This nut presses on the inner ring of an actuator's rear output bearing through a ground shim, and so preloads both output bearings. The shim, not the tightening, must set the preload.

Zero is the shim's rear face, rearward positive. The carrier has an M75 × 1 outside thread from 0 to its end face at 7, and a 69.6 mm bore in that end. Three notches, 5.5 wide and 1.5 deep, are cut across the end face at 45, 165 and 285 degrees. The shim is 81 mm across.

A fixed 85 mm bore surrounds the nut, and gear teeth begin at 9.5. A 66 mm cage turns inside the carrier's bore and must not be touched.

The bearings push rearward with up to 3.4 kN. The nut runs in grease, reverses often and must never work loose; there is no access to it in service. We build 300 a year.

If the shim is to set the preload, the nut needs a hard stop. I give it a 1.5 mm lip that bottoms on the carrier's end, exactly 7 mm behind the face that presses the shim. Face, lip and thread are turned in one chucking so that they are square to each other.

The nut is 83 mm across, 1 mm clear of the bore all round, and 8.5 long, 1 mm short of the teeth. A thread relief of 1.6 mm leaves 5.4 mm of thread. Counting half of it as metal, 3,400 / (π × 75 × 5.4 / 2) is about 5 MPa from the bearings' thrust.

The wall of 4 mm is thin for a set screw, so the lip itself is the lock: after tightening it is staked 1.2 mm into the notches. The four spanner slots are 90 degrees apart and the notches 120, so at least two notches always lie under whole lip. Unhardened C45 is ductile enough for that. A removed nut is replaced.

The model, in build123d:

```python
"""Preload nut."""

from build123d import *

BREAK = 0.3  # broken edge
NUT_THREAD = 75
NUT_D = 83
NUT_L = 8.5
NUT_LIP = 1.5
NUT_SLOTS, NUT_SLOT_W, NUT_SLOT_DEPTH = 4, 7, 2.5
RELIEF_W, NUT_RELIEF_D = 1.6, 75.5  # the nut's thread relief; the carrier's thread runs out under the shim
LOCK_ANGLES = (45, 165, 285)
LOCK_W = 5.5
LOCK_SET = 1.2  # the tightened nut's lip is staked this far into each notch, which locks it both ways
REAR_RECESS_D = 69.6
NUT_OUTSIDE = [(NUT_D, 0, BREAK), (NUT_D, NUT_L, BREAK)]
NUT_INSIDE = [
    (NUT_THREAD, 0), (NUT_THREAD, NUT_L - NUT_LIP - RELIEF_W), (NUT_RELIEF_D, NUT_L - NUT_LIP - RELIEF_W), (NUT_RELIEF_D, NUT_L - NUT_LIP),
    (REAR_RECESS_D, NUT_L - NUT_LIP), (REAR_RECESS_D, NUT_L, BREAK),
]


def half_section(outline, origin=0):
    """The half section of a turned piece whose own zero lies at the station origin."""
    with BuildSketch(Plane.XZ) as section:
        Polygon(*[(d / 2, z - origin) for d, z, *_ in outline], align=None)
        for d, z, *corner in outline:
            if corner:
                vertex = section.vertices().sort_by_distance((d / 2, z - origin, 0))[0]
                chamfer(vertex, corner[0]) if corner[0] else fillet(vertex, corner[1])
    return section.sketch


def lip_wedges(z):
    """What a face of the nut's lip, at height z, sweeps as the punch bends it into the carrier's notches."""
    root, reach = NUT_RELIEF_D / 2, (NUT_RELIEF_D - REAR_RECESS_D) / 2
    with BuildPart() as wedges:
        for angle in LOCK_ANGLES:
            with BuildSketch(Plane.XZ.rotated((0, 0, angle))):
                Polygon((root - 2 * reach, z - 2 * LOCK_SET), (root, z), (root - 2 * reach, z), align=None)
            extrude(amount=LOCK_W / 2, both=True)
        Hole(REAR_RECESS_D / 2)
    return wedges.part


staked = True

with BuildPart() as nut:
    revolve(half_section(NUT_OUTSIDE + NUT_INSIDE[::-1]), Axis.Z)
    with BuildSketch(Plane.XY.offset(NUT_L)):  # spanner slots
        with PolarLocations(NUT_THREAD / 2, NUT_SLOTS):
            Rectangle(2 * (NUT_D - REAR_RECESS_D), NUT_SLOT_W)
    extrude(amount=-NUT_SLOT_DEPTH, mode=Mode.SUBTRACT)
    if staked:
        add(lip_wedges(NUT_L - NUT_LIP))
        add(lip_wedges(NUT_L), mode=Mode.SUBTRACT)

result = nut.part
```
